Inside a small fan heater, one part carries fan and element and separates cool air from warm. Origin: fan axis, on this part's underside; y runs to the rear.

- Fan below: 80 square, bore 76, M4 screws on 71.5 square.
- Element plates: inner support faces at y ±32, 3 mm rivets at x ±16, 7.8 up.
- Two upright 1.5 mm bridges at y ±10, with tenons 4 wide at x ±43.
- Hood, 73 wide inside: M3 screws from the sides at y 0, 10 up.
- Housing, 98.6 wide inside: M3 side screws at y ±35.75, 10 up. Front wall at y -44.1, with slots 13 x 1.9 at x ±27; rear wall at 54, with flanges that reach forward to y 41.5 along the sides and 46.5 along the floor; floor 64.2 below.
- At the rear floor's middle, a lug 15 wide reaches to y 41.5; it stands 3.3 high with its nut, and its screw's end 4.5.
- It also needs an M4 earth point, a passage for two leads in a rubber grommet (12 across, for an 8 mm hole), and somewhere to tie leads.
- Assembled from behind. 4,000 a year.

Nearly every neighbour needs an upright face, and the air needs a large hole. So the hole's own metal is bent into most of the faces. The shelf is 1.5 mm aluminium 5052-H32, punched, folded and deburred, and left bare for earthing.

The opening is 78 × 72 mm. Its corners are cut at 15 mm, which leaves 8.1 mm from each M4 nut's centre to the edge; square corners would swallow the nuts. Four tabs hold the element plates, two hold the hood, and four side lugs take the housing's screws. The gaps between the lugs let a screwdriver reach the hood's screws.

Two tongues enter the front slots, and a leg at the rear ends 0.3 mm above the floor, so the shelf stays up while its screws go in. The leg's foot is 32 mm wide, with an arch over the floor's lug. Notches in the leg hold cable ties, and it carries the earth stud. The leads pass through an 8 mm notch open to the rear, so they can be laid in sideways.

CAD program (CadQuery, mm):

```python
"""Shelf."""

import math

import cadquery as cq

WIDTH = 101.6
HEIGHT = 111.1
OVER_EARS = 139.7
MID = OVER_EARS / 2  # height of the housing's middle
BOTTOM_Z = MID - HEIGHT / 2
T, BEND_R = 1.5, 1.5  # sheet and inside radius
FOLD = T + BEND_R
FIT = 0.3  # a side, where one folded piece nests in another
BACK_W = WIDTH - 2 * (T + FIT)
CLINCH = {3: (4.2, 6.3, 1.5), 4: (5.4, 7.9, 2)}  # self-clinching nuts by thread: hole, body, height
M3_HOLE, M4_HOLE = CLINCH[3][0], CLINCH[4][0]
STUD_D = 4
FAN_PITCH = 71.5
FAN_BORE = 76
SHELF_Z, SHELF_W = 80, BACK_W
SHELF_FRONT, SHELF_REAR = -43.8, 53.5
SHELF_FLANGE_L, SHELF_FLANGE_H, SHELF_SCREW_Z = 82, 15, 10
SIDE_LUG_W, LUG_RELIEF = 16, 2  # each flange is two lugs; the hood's screw is reached between them
TONGUE_X, TONGUE_W, TONGUE_L = 27, 12, 1.4  # two tongues rest in the slots of the housing's front wall
HOOD_TAB_ROOT, MICA_TAB_ROOT, LEG_ROOT, ROOT_PAST = FAN_BORE / 2, 35, 45.5, 1  # all are bent from the opening's metal
OPENING_W, OPENING_L, OPENING_CHAMFER = 2 * (HOOD_TAB_ROOT + ROOT_PAST), 2 * (MICA_TAB_ROOT + ROOT_PAST), 15
LEG_FACE = LEG_ROOT - FOLD
MICA_TAB_W, MICA_TAB_H = 13, 12.5
LEG_W, LEG_H = 15, SHELF_Z - BOTTOM_Z - FIT  # stands on the floor while the screws are out, and carries the leads
FOOT_W, FOOT_H, ARCH_W, ARCH_H = 32, 12, LEG_W + 2 * LUG_RELIEF, 6
LEG_STUD_Z, TIES_Z, TIE_NOTCH = -10, (-39, -26), 4
GROMMET_X, GROMMET_Y = -19, 47.5  # in an open notch, which the housing's rear wall closes
GROMMET_HOLE = 8
GROMMET_D = 12
MICA_T = 1.5
SUPPORT_Y = 10
TENON_X = 43
TENON_W = 4
MICA_PLAY = 0.3
RIVET_HOLE = 3.2
RIVET_SPAN = ARCH_W + MICA_TAB_W
RIVET_Z = 7.8
FROM_FOOT = (True, False)


def flange(root, toward, up, length, height, t=T, r=BEND_R):
    """A square bend with its leg. It starts at root, on the sheet's outer face."""
    plane = cq.Plane(origin=root, xDir=toward, normal=cq.Vector(*toward).cross(cq.Vector(*up)))
    c = math.sqrt(0.5)
    return (
        cq.Workplane(plane)
        .moveTo(0, 0)
        .threePointArc(((r + t) * c, (r + t) * (1 - c)), (r + t, r + t))
        .lineTo(r + t, height)
        .lineTo(r, height)
        .lineTo(r, r + t)
        .threePointArc((r * c, r + t - r * c), (0, t))
        .close()
        .extrude(length / 2, both=True)
    )


def shelf_leg():
    face = cq.Workplane("XZ", origin=(0, LEG_FACE, 0))
    foot = cq.Workplane("XZ", origin=(0, LEG_FACE, T - LEG_H))
    ties = [(x, z) for x in (-LEG_W / 2, LEG_W / 2) for z in TIES_Z]
    return (
        flange((0, LEG_ROOT, T), (0, -1, 0), (0, 0, -1), LEG_W, LEG_H)
        .union(foot.rect(FOOT_W, FOOT_H, centered=FROM_FOOT).extrude(-T))
        .cut(foot.rect(ARCH_W, ARCH_H, centered=FROM_FOOT).extrude(-T))
        .cut(face.pushPoints([(0, LEG_STUD_Z)]).circle(STUD_D / 2).extrude(-T))
        .cut(face.pushPoints(ties).circle(TIE_NOTCH / 2).extrude(-T))
    )


# Carries the fan below, and the element and its hood on tabs bent up from its opening
flat_w, lugs_apart = SHELF_W - 2 * FOLD, SHELF_FLANGE_L - SIDE_LUG_W
sheet = cq.Workplane("XY")
front = cq.Workplane("XY", origin=(0, SHELF_FRONT, 0))
grommet = cq.Workplane("XY", origin=(GROMMET_X, GROMMET_Y, 0))

opening = (
    sheet.rect(OPENING_W, OPENING_L)
    .extrude(T)
    .edges("|Z")
    .chamfer(OPENING_CHAMFER)
    .union(sheet.rect(ARCH_W, LEG_ROOT + ROOT_PAST, centered=FROM_FOOT).extrude(T))
    # the roots of the tabs and the leg stay
    .cut(sheet.rarray(OPENING_W, 1, 2, 1).rect(2 * ROOT_PAST, SIDE_LUG_W).extrude(T))
    .cut(sheet.rarray(RIVET_SPAN, OPENING_L, 2, 2).rect(MICA_TAB_W, 2 * ROOT_PAST).extrude(T))
    .cut(
        cq.Workplane("XY", origin=(0, LEG_ROOT, 0))
        .rect(LEG_W, ROOT_PAST, centered=FROM_FOOT)
        .extrude(T)
    )
)

shelf = (
    front.rect(flat_w - T, SHELF_REAR - SHELF_FRONT, centered=FROM_FOOT)
    .extrude(T)
    .union(front.rarray(2 * TONGUE_X, 1, 2, 1).rect(TONGUE_W, 2 * TONGUE_L).extrude(T))
    .union(sheet.rect(SHELF_W - T, lugs_apart - SIDE_LUG_W - 2 * LUG_RELIEF).extrude(T))
    .union(sheet.rarray(1, lugs_apart, 1, 2).rect(flat_w, SIDE_LUG_W).extrude(T))
    .cut(opening)
    .cut(sheet.rarray(FAN_PITCH, FAN_PITCH, 2, 2).circle(M4_HOLE / 2).extrude(T))
    .cut(
        sheet.rarray(2 * TENON_X, 2 * SUPPORT_Y, 2, 2)
        .rect(TENON_W + MICA_PLAY, MICA_T + MICA_PLAY)
        .extrude(T)
    )
    .cut(grommet.circle(GROMMET_HOLE / 2).extrude(T))
    .cut(grommet.rect(GROMMET_HOLE, GROMMET_D, centered=FROM_FOOT).extrude(T))
)

for s in (-1, 1):
    for y in (-lugs_apart / 2, lugs_apart / 2):
        shelf = shelf.union(flange((s * flat_w / 2, y, 0), (s, 0, 0), (0, 0, 1), SIDE_LUG_W, SHELF_FLANGE_H))
    for x in (-RIVET_SPAN / 2, RIVET_SPAN / 2):
        shelf = shelf.union(flange((x, s * MICA_TAB_ROOT, 0), (0, -s, 0), (0, 0, 1), MICA_TAB_W, MICA_TAB_H))
    shelf = shelf.union(flange((s * HOOD_TAB_ROOT, 0, 0), (-s, 0, 0), (0, 0, 1), SIDE_LUG_W, SHELF_FLANGE_H))

rivet_holes = (
    cq.Workplane("XZ", origin=(0, 0, RIVET_Z))
    .rarray(RIVET_SPAN, 1, 2, 1)
    .circle(RIVET_HOLE / 2)
    .extrude(SHELF_W / 2, both=True)
)
screw_holes = (
    cq.Workplane("YZ", origin=(0, 0, SHELF_SCREW_Z))
    .rarray(FAN_PITCH / 2, 1, 3, 1)
    .circle(M3_HOLE / 2)
    .extrude(SHELF_W / 2, both=True)
)
shelf = shelf.cut(rivet_holes).cut(screw_holes).union(shelf_leg())

result = shelf
```
